Between a height-adjusting slide and a paint nozzle sits one small bracket. Take the nozzle's axis as x = y = 0 and the face on which the nozzle seats as z = 0.

- Nozzle: M12 thread, 12 mm long, pointing up. A 20 mm shoulder seats from below, and a nut 18 mm across flats and 6 mm thick goes on top.
- Slide: a flat brass face at x = 23, 28 mm wide, from z = 9 to 27, with two M4 threads at z = 18, y = ±8.
- The nozzle's tip is 46 mm below its seat and may be knocked sideways with 50 N.
- It stands in paint mist all day and is scrubbed clean.
- Both neighbours must come off with ordinary tools.

200 are needed each year.

The two faces stand at right angles, so an L of sheet joins them with a single bend. Paint mist and scrubbing would wear off a coating, so it is bare 304, 3 mm thick, laser-cut, folded and tumbled.

The shelf and nut together take 9 mm of the nozzle's 12 mm thread. The nut's corners reach 10.4 mm from the axis and the bend starts 17 mm out, so the nut turns freely. Both legs are 28 mm wide, like the slide, and the upright ends level with its top.

A 50 N knock at the tip acts 64 mm below the screws. There the two 4.5 mm holes leave 19 mm of width: 50 x 64 / (19 x 3² / 6) = 112 MPa, about half of what 304 takes before it bends for good.

The model, in FreeCAD:

```python
"""Nozzle arm. Here the nozzle's axis stands at x = 3, y = 0, and its seat at z = 144."""

from math import radians, sin, cos
import FreeCAD as App
import Part
from FreeCAD import Vector

SKIN = 2
PLATE = 3
CLEAR = {3: 3.4, 4: 4.5, 5: 5.5, 6: 6.6, 8: 9}
STEP_TOP = 208
NOZZLE_X = 3
NOZZLE_UP = 32
GUIDE_TOP = STEP_TOP - SKIN
SLIDE_H = 18
SLIDE_BACK = 26
SLIDE_SCREW_Y = 8
SLIDE_Z = GUIDE_TOP - PLATE - NOZZLE_UP - SLIDE_H
NOZZLE_SEAT = 144
DOWN = Vector(0, 0, -1)
EAST = Vector(1, 0, 0)
SIDES = (-1, 1)


def holes(d, points, way, depth):
    """Plain holes from the given points inward, against the way that the face looks."""
    return [Part.makeCylinder(d / 2, depth, Vector(*p), way * -1) for p in points]


def folded(t, x0, x1, y0, y1, z0, z1):
    """Sheet metal of thickness t: a shelf with its underside at z0, bent up into a wall with its outside at x1.

    The bend's inside radius is t.
    """
    outer = 2 * t
    bend_x, bend_z = x1 - outer, z0 + outer

    def point(x, z):
        return Vector(x, y0, z)

    def on_bend(r, angle):
        return point(bend_x + r * sin(radians(angle)), bend_z - r * cos(radians(angle)))

    def arc(r, *angles):
        return Part.Arc(*[on_bend(r, angle) for angle in angles]).toShape()

    shelf_low, shelf_high = point(x0, z0), point(x0, z0 + t)
    wall_out, wall_in = point(x1, z1), point(x1 - t, z1)
    profile = Part.Wire([
        Part.LineSegment(shelf_low, point(bend_x, z0)).toShape(),
        arc(outer, 0, 45, 90),
        Part.LineSegment(point(x1, bend_z), wall_out).toShape(),
        Part.LineSegment(wall_out, wall_in).toShape(),
        Part.LineSegment(wall_in, point(x1 - t, bend_z)).toShape(),
        arc(t, 90, 45, 0),
        Part.LineSegment(point(bend_x, z0 + t), shelf_high).toShape(),
        Part.LineSegment(shelf_high, shelf_low).toShape(),
    ])
    return Part.Face(profile).extrude(Vector(0, y1 - y0, 0))


arm = folded(PLATE, NOZZLE_X - 14, SLIDE_BACK, -14, 14, NOZZLE_SEAT, SLIDE_Z + SLIDE_H)
arm = arm.cut(holes(CLEAR[4], [(SLIDE_BACK, s * SLIDE_SCREW_Y, SLIDE_Z + SLIDE_H / 2) for s in SIDES], EAST, PLATE))
arm = arm.cut(holes(12.2, [(NOZZLE_X, 0, NOZZLE_SEAT)], DOWN, PLATE))

result = arm
Part.show(result)
```
